Please design the propeller for the thruster that turns clockwise seen from behind. It has to give 44 N at 3,500 rpm from 0.65 N m. Datum: the front face of the motor's rotor; distances go rearward.

- Rotor: 42 across, 31 long, turning with the propeller. Its face has two M3 threads, opposite each other on a 13.5 radius. Four 6 mm holes on the same radius, 45 degrees off the line of the threads, let water into the motor. The shaft's end, with a clip 7 across, stands 2 out of the middle.
- Duct: bore 86 round the blades. A fixed cup, 47 across, begins at 39.
- Grille: its inside lies 24 in front of the datum at the middle, 15 at the rim.

The propeller must come out forward, past nibs that leave 84.9 clear. The motor is flooded and must fill and drain through the hub. Expect sand, salt water and the odd strand of weed. There is one of this hand in each scooter: 20,000 a year.

At 60 mm of pitch and 3,500 rpm the water leaves at 3.5 m/s. Through the 36 cm² between a 48 mm hub and an 83 mm tip circle that is 1025 × 0.0036 × 3.5² = 45 N. It leaves little for slip, so it needs a tank test. The tips clear the bore by 1.5 and the nibs by almost 1.

The hub is a sleeve over the rotor, ending 2 short of the fixed cup, with a 12 mm dome in front. Two recessed M3 screws hold it, and four 2.6 holes let water in and out.

Each of the four blades covers 60 degrees, so seen along the axis they leave gaps of 30. The mould can then part along the blades and open without slides.

A blade carries 11 N about 10 mm from its root, which is 29 by 3 mm: under 10 MPa. PBT-GF30 keeps its stiffness in water.

The part in CadQuery (millimetres):

```python
"""Left propeller. It turns about y, which points rearward; the brief's datum, the rotor's front face, lies at y = -8 (HUB_Y)."""

import math
import cadquery as cq

AFT = (0, 1, 0)
CLEAR_D = 3.4
WELL_D = 6.5
WALL = 2.6
DRAFT = 0.7
HUB_R, HUB_Y, HUB_END, DOME_H, VENT_R, VENT_D, CROWN_RING = 23.5, -8, 29, 12, 18, 2.6, 5.6
BLADES, BLADE_R, BLADE_ANGLE, BLADE_Y = 4, 41.5, 30, (2.5, 13.5)  # 60 mm of pitch: 44 N at 3500 rpm and 0.65 N m
PROP_SCREW_R = 13.5
PROP_SCREWS = (90, 270)
PROP_SEAT = -13.6
DRAINS = (45, 135, 225, 315)
ROTOR_D = 42


def polar(r, angle):
    return r * math.cos(math.radians(angle)), r * math.sin(math.radians(angle))


def post(at, d, length, way=AFT, draft=DRAFT):
    """A boss or a core pin: d across at its root, and drafted."""
    tip = d / 2 - length * math.tan(math.radians(draft))
    return cq.Workplane(obj=cq.Solid.makeCone(d / 2, tip, length, cq.Vector(*at), cq.Vector(*way)))


def turned(profile):
    """A profile of (r, y) corners, revolved about the y axis."""
    return cq.Workplane("XY").polyline(profile).close().revolve(360, (0, 0, 0), (0, 1, 0))


def around(solid, angles):
    """Copies about the thruster's axis, at angles seen from the front."""
    return [solid.rotate((0, 0, 0), AFT, -a) for a in angles]


def bolt_circle(r, angles, y):
    """Places round the thruster's axis, for holes that run along it."""
    return cq.Workplane("XZ", origin=(0, y, 0)).pushPoints([polar(r, angle) for angle in angles])


def evenly(count, first=0):
    return [first + 360 * k / count for k in range(count)]


def blade_line(t, r, turn=0):
    """The point at radius r on a blade's middle surface, t from -1 at its leading edge to 1 at its trailing edge."""
    x, z = polar(r, turn + math.degrees(math.atan(t * math.tan(math.radians(BLADE_ANGLE)))))
    return cq.Vector(x, (sum(BLADE_Y) + t * (BLADE_Y[1] - BLADE_Y[0])) / 2, z)


def zigzag(r):
    """The mould's parting round the hub: along each blade, and back to the next one's leading edge."""
    runs = []
    for turn in evenly(BLADES):
        gap = 360 / BLADES - 2 * BLADE_ANGLE
        back = [(polar(r, turn + BLADE_ANGLE + gap * k / 6), BLADE_Y[1] + (BLADE_Y[0] - BLADE_Y[1]) * k / 6) for k in range(7)]
        runs += [[blade_line(k / 4 - 1, r, turn) for k in range(9)], [cq.Vector(x, y, z) for (x, z), y in back]]
    return runs


def blade_section(out, thick):
    half, mid, rise = out * math.tan(math.radians(BLADE_ANGLE)), sum(BLADE_Y) / 2, (BLADE_Y[1] - BLADE_Y[0]) / 2

    def side(way, bulge):
        return [cq.Vector(out, mid + t * rise + way * (0.4 + bulge * full), t * half)
                for t, full in ((-1, 0), (-0.6, 1.2), (0.2, 1.1), (1, 0))]

    front, back = side(-1, thick * 0.7), side(1, thick * 0.3)
    return cq.Wire.assembleEdges([
        cq.Edge.makeBezier(front),
        cq.Edge.makeLine(front[-1], back[-1]),
        cq.Edge.makeBezier(back[::-1]),
        cq.Edge.makeLine(back[0], front[0]),
    ])


def dome(wall):
    a, b = HUB_R - wall, DOME_H - wall
    return (
        cq.Workplane("XY", origin=(0, HUB_Y, 0))
        .moveTo(0, -b)
        .ellipseArc(a, b, 270, 360)
        .lineTo(0, 0)
        .close()
        .revolve(360, (0, 0, 0), (0, 1, 0))
    )


def make_right_propeller():
    def level(r, y):
        return [[cq.Vector(p.x, y, p.z) for p in run] for run in zigzag(r)]

    wires = [cq.Wire.assembleEdges([cq.Edge.makeSpline(run, parameters=list(range(len(run)))) for run in runs])
             for runs in (level(HUB_R + 0.1, HUB_Y), zigzag(HUB_R + 0.5), level(HUB_R + 0.1, HUB_END))]
    blade = cq.Workplane(
        obj=cq.Solid.makeLoft([blade_section(17, 3.4), blade_section(BLADE_R + 1, 1)], True)
    ).intersect(cq.Workplane("XZ", origin=(0, -5, 0)).circle(BLADE_R).extrude(-30))

    propeller = cq.Workplane(obj=cq.Solid.makeLoft(wires, True)).union(dome(0))
    for copy in around(blade, evenly(BLADES)):
        propeller = propeller.union(copy)
    propeller = propeller.cut(dome(WALL)).cut(
        turned([(0, HUB_Y), (ROTOR_D / 2 + 0.17, HUB_Y), (ROTOR_D / 2 + 0.55, HUB_END + 1), (0, HUB_END + 1)])
    )

    for boss in around(post((PROP_SCREW_R, HUB_Y - DOME_H, 0), 9, DOME_H), PROP_SCREWS):
        propeller = propeller.union(boss.intersect(dome(1.2)))
    for well in around(post((PROP_SCREW_R, HUB_Y - DOME_H, 0), WELL_D, PROP_SEAT - HUB_Y + DOME_H), PROP_SCREWS):
        propeller = propeller.cut(well)
    propeller = propeller.cut(
        bolt_circle(PROP_SCREW_R, PROP_SCREWS, HUB_Y).circle(CLEAR_D / 2).extrude(DOME_H, both=True)
    ).cut(
        bolt_circle(VENT_R, DRAINS, HUB_Y - DOME_H / 2).circle(VENT_D / 2).extrude(DOME_H / 2 + 1, both=True)
    )

    # A fine ring round the gate on the dome's crown
    r, y = CROWN_RING / 2, HUB_Y - DOME_H
    top = 0.7 - 0.8 / math.tan(math.radians(60))
    return propeller.cut(turned([(r - 0.7, y - 0.4), (r + 0.7, y - 0.4), (r + top, y + 0.4), (r - top, y + 0.4)]))


result = make_right_propeller().mirror("YZ")
```
